- Softens the end of a robot arm's backward travel: a flat rib on the arm comes down on it once, at full speed, with 170 J. It is replaced after that.
- Sits on a flat steel face with two M6 threads, 26 mm apart.
- Held by M6 button-head screws through two bought steel sleeves: 8 mm across, 4 mm long below a flange of 13 × 1.5 mm. The rib must not touch the screw heads in normal use.
- A second one stands on another stop of the same robot.
- Indoors, dust, some grease.
- 600 a year.

170 J has to be taken over a useful distance, with the screws out of the way. I use a block of polyurethane of 95 Shore A, 46 × 50 mm and 20 mm thick. A soft grade would let the rib through to the screws. It is milled from plate; 600 simple blocks a year don't call for a mould.

Both holes are counterbored 16 mm deep, 13.5 mm wide. The sleeves pass through the 4 mm floor and stand on the stop's face. The screws clamp steel on steel, so the rubber isn't squeezed and can't creep loose. Flange and head rise to 8.8 mm, which leaves 11 mm of stroke: 170 J over 11 mm is a mean force of 15 kN.

The through holes are 7.8 mm for the 8 mm sleeves, so these stay in place while the screws are fitted. The upright corners are rounded 3 mm.

The part in CadQuery (millimetres):

```python
"""Buffer."""

import cadquery as cq

BUFFER, BUFFER_PITCH = (46, 50, 20), 26
BUFFER_SLEEVE, SLEEVE_RIM = (8, 4), (13, 1.5)  # the screws clamp these steel sleeves, not the buffer, and leave it 11 of stroke

result = (
    cq.Workplane("XY")
    .box(*BUFFER, centered=(True, True, False))
    .edges("|Z")
    .fillet(3)
    .faces(">Z")
    .workplane(origin=(0, 0, BUFFER[2]))
    .pushPoints([(0, -BUFFER_PITCH / 2), (0, BUFFER_PITCH / 2)])
    .cboreHole(BUFFER_SLEEVE[0] - 0.2, SLEEVE_RIM[0] + 0.5, BUFFER[2] - BUFFER_SLEEVE[1])
)
```
